- Thumb button that releases a folding handle by pushing a sprung lock ring 5 mm inward.
- Datum: outer face of the lock ring at rest, on the handle's axis; z outward.
- Ring plate: 2.5 mm thick, with two slots 3.2 mm in x and 3.8 in y, centred on (6, ±8.7).
- Hub: a round well of 29.2 mm, open at z 18. Inside, the eye on the axis, 12 mm across, and a spoke, 7 mm wide at the axis and 13 mm at the wall, reach up to z 7.8. The spoke turns with the handle, up to 76° either way from −x; ring and button don't turn.
- Pivot bolt's head: 10 mm across, up to z 12.5, fixed.
- The ring's spring pushes back with 6 to 9 N.
- It goes in last, from outside, when nothing behind can be reached.
- Must be easy to see. Indoor use, wet hands. Two per machine, 4,000 a year.

With no access from behind, the button has to fix itself to the ring, so it snaps in. Acetal is springy and slides well in the well; it is injection moulded in blue, with a slide for each barb.

The cap is 28 mm across, which leaves 0.6 mm all round, and stands 2 mm proud of the hub. Its wall ends at z 13, so that after 5 mm of travel it is still 0.2 mm above the spoke. The underside of its top then just reaches the bolt's head.

Two legs, 5 x 2 mm, pass beside the spoke and stand on the ring with their shoulders, which take the push. A narrower hook on each goes through its slot and catches 0.5 mm under the plate. To enter, a leg bends by that much over the 15.5 mm below the cap's wall, with which it is one piece higher up: 1.5 x 2 x 0.5 / 15.5² = 0.6% strain, which acetal takes without harm.

The legs are this thin because only its spring backs the ring while they snap in, with about 10 N by the time the cap meets the bolt's head. Draft thickens each leg to 2.24 mm at the cap's wall. Even if it were so thick all along, at 2,700 MPa it would resist with 3 x 2,700 x 4.9 x 0.5 / 15.5³ = 5.3 N, so on the hooks' 22° ramps, with a friction of 0.2, the two need 7 N at most. Legs 3 mm thick would need 16 N or more, and the ring would give way before they caught.

The part in build123d (millimetres):

```python
"""Lock button. The blue button. Its two legs snap into the lock ring.

The origin is on the handle's axis, level with the middle of its tube: 1 mm outside the ring's outer face at rest.
"""

import math
from build123d import *

SIDES = (-1, 1)  # the legs at -y and +y
HANDLE_X = 216
HUB_IN = 199
HUB_OUT = 233
LOCK_IN_HUB = 4
LOCK_TRAVEL = 5
BUTTON_D = 28
LIP_L = 12
AXLE_L = 70
LOCK_T = 2.5
LEG_AT = (6, 9.5)
LEG = (5, 2)  # thin enough to snap in against the ring's spring alone
FRAME_X = 153
LOCK_TOP, EYE_Z = HUB_IN + LIP_L + LOCK_IN_HUB - HANDLE_X, FRAME_X + AXLE_L - 0.2 - HANDLE_X  # along the handle's axis, from the middle of its tube
BUTTON_RIM, BUTTON_TOP = EYE_Z + 0.2 + LOCK_TRAVEL, HUB_OUT + 2 - HANDLE_X


def symmetric(*points):
    """An outline from its half at +x."""
    return [*points, *[(-x, *rest) for x, *rest in points[::-1]]]


def rectangle(w, h, r):
    return symmetric((w / 2, -h / 2, r), (w / 2, h / 2, r))


def outline(points):
    """A flat face from corners (x, y) or (x, y, radius)."""
    corners, edges = [], []
    for before, (x, y, *r), after in zip([points[-1], *points], points, [*points[1:], points[0]]):
        p = Vector(x, y)
        a, b = (Vector(*before[:2]) - p).normalized(), (Vector(*after[:2]) - p).normalized()
        half = math.radians(a.get_angle(b)) / 2
        corners.append((p + a * (r[0] / math.tan(half)), p + (a + b).normalized() * (r[0] / math.sin(half) - r[0]), p + b * (r[0] / math.tan(half))) if r and r[0] > 0 else (p,))
    for corner, following in zip(corners, [*corners[1:], corners[0]]):
        if len(corner) == 3:
            edges.append(Edge.make_three_point_arc(*corner))
        if (following[0] - corner[-1]).length > 1e-6:
            edges.append(Edge.make_line(corner[-1], following[0]))
    return Face(Wire(edges))


def moved_corners(points, by):
    """The corners of a line moved to its left, and the way that it turns at each."""
    for before, point, after in zip([points[-1], *points], points, [*points[1:], points[0]]):
        p = Vector(*point[:2])
        a, b = (p - Vector(*before[:2])).normalized(), (Vector(*after[:2]) - p).normalized()
        q = p + Vector(-a.Y - b.Y, a.X + b.X) * (by / (1 + a.dot(b)))
        yield q.X, q.Y, math.copysign(1, a.cross(b).Z)


def grown(points, by):
    """An outline moved outward."""
    hand = math.copysign(1, sum(a[0] * b[1] - b[0] * a[1] for a, b in zip(points, [*points[1:], points[0]])))
    return [(x, y, *[r + by * hand * turn for r in point[2:]]) for (x, y, turn), point in zip(moved_corners(points, -by * hand), points)]


def level(on, z):
    """A plane or a place, moved so far along its z axis."""
    return (on.location if isinstance(on, Plane) else on) * Pos(0, 0, z)


def tapered(points, *rows, on=Plane.XY):
    """A solid through an outline that is grown by so much at each height: rows of (growth, height)."""
    return loft([level(on, z) * outline(grown(points, by)) for by, z in rows], ruled=True, mode=Mode.PRIVATE).solid()


def prism(points, z0, z1, on=Plane.XY):
    way = level(on, z1).position - level(on, z0).position
    return extrude(level(on, z0) * outline(points), amount=way.length, dir=way.normalized(), mode=Mode.PRIVATE).solid()


def spun(points, angle=360):
    """A solid turned about z from a profile of (radius, height) corners."""
    return revolve(Plane.XZ.location * outline(points), Axis.Z, angle, mode=Mode.PRIVATE).solid()


seat, top, b, t = LOCK_TOP, BUTTON_TOP, BUTTON_D / 2, LOCK_T
rim, face, barb = BUTTON_RIM, LEG[1] / 2, seat - t - 0.05
hook = [(-face + 0.05, seat), (face - 0.05, seat), (face - 0.05, barb), (face + 0.6, barb), (face - 0.6, barb - 3), (-face + 0.15, barb - 3)]
with BuildPart() as button:
    add(spun([(b - t, rim), (b, rim), (b - 0.1, top, 1.5), (0, top), (0, top - t), (b - t - 0.1, top - t)]))
    for side in SIDES:
        leg = Pos(LEG_AT[0], side * LEG_AT[1], 0) * Rot(0, 0, 90 - side * 90)
        add(tapered(rectangle(*LEG, 0.3), (0.16, top - t), (0, seat), on=leg))
        add(leg * prism(hook, -1.5, 1.5, Plane.YZ))

result = button.part
```
